- Seals the bottom of a robot elbow's grease room, between a hub and its flat lid.
- Hub face: a machined ring, 161 mm inside and 186 mm outside, with 0.8 mm chamfers at both edges. Two 6 mm holes that run right through the hub open in it, on the screws' circle, at 90° to the forearm's line.
- Lid: flat steel disc, 186 mm across and 3 mm thick.
- Screws: six M5 on a 174 mm circle, evenly spaced, the first at 15° from the forearm's line.
- Mineral-oil grease on the inside, abrasive dust outside, 0 to 40 °C.
- The joint doesn't move, but is opened for service.
- The lid is painted and not machined, so its face is slightly uneven.
- The joint's faces and threads get liquid sealant.
- One to each robot, 60 a year.

Mineral grease rules out natural rubber, so this is NBR. It is laser-cut from 1.5 mm sheet: the outline is a plain ring, and 60 a year don't need a cutting die.

The outside is 186 mm, flush with hub and lid. The bore is 162 mm, half a millimetre back from the hub's bore all round. Squeezed rubber keeps its volume, so in place each edge spreads by up to 1.5 mm, and the inner one stands up to 1 mm in the grease room, where nothing runs near it. That leaves a 12 mm band. The six 5.5 mm holes sit in its middle, with 3.25 mm of rubber on each side. The hub's chamfers leave 2.95 mm of that pressed on the inside and 2.45 mm on the outside, so the seal is unbroken inside and outside the screws. The sheet also shuts the hub's two 6 mm holes, with 2.7 mm pressed inside them and 2.2 mm outside.

The screws are tightened until the sheet is squeezed by a fifth, to 1.2 mm. Those 0.3 mm hold only at the screws. They stand 87 mm apart and the 3 mm lid bows between them, so halfway the squeeze is about 0.1 mm at best. That is little for the unevenness of a painted lid, so the liquid sealant must fill what the rubber leaves, and is renewed each time the lid has been off.

CAD program (OpenSCAD, mm):

```openscad
// Lid gasket.

$fn = 256;

CLEAR_5 = 5.5;
ELBOW_RV_FLANGE = 159;
HUB_D = 186;
GASKET_T = 1.5;
LID_CIRCLE = 174;
LID_TURN = 15;
eps = 0.01;

// Places on a bolt circle.
module ring(d, count, start = 0) {
    for (k = [0 : count - 1])
        rotate([0, 0, start + 360 * k / count])
            translate([d / 2, 0, 0])
                children();
}

module collar(bore, d, low, high) {
    translate([0, 0, low])
        difference() {
            cylinder(d = d, h = high - low);
            translate([0, 0, -eps])
                cylinder(d = bore, h = high - low + 2 * eps);
        }
}

module gasket() {
    difference() {
        collar(ELBOW_RV_FLANGE + 3, HUB_D, 0, GASKET_T);
        ring(LID_CIRCLE, 6, start = LID_TURN)
            translate([0, 0, -eps])
                cylinder(d = CLEAR_5, h = GASKET_T + 2 * eps);
    }
}

gasket();
```
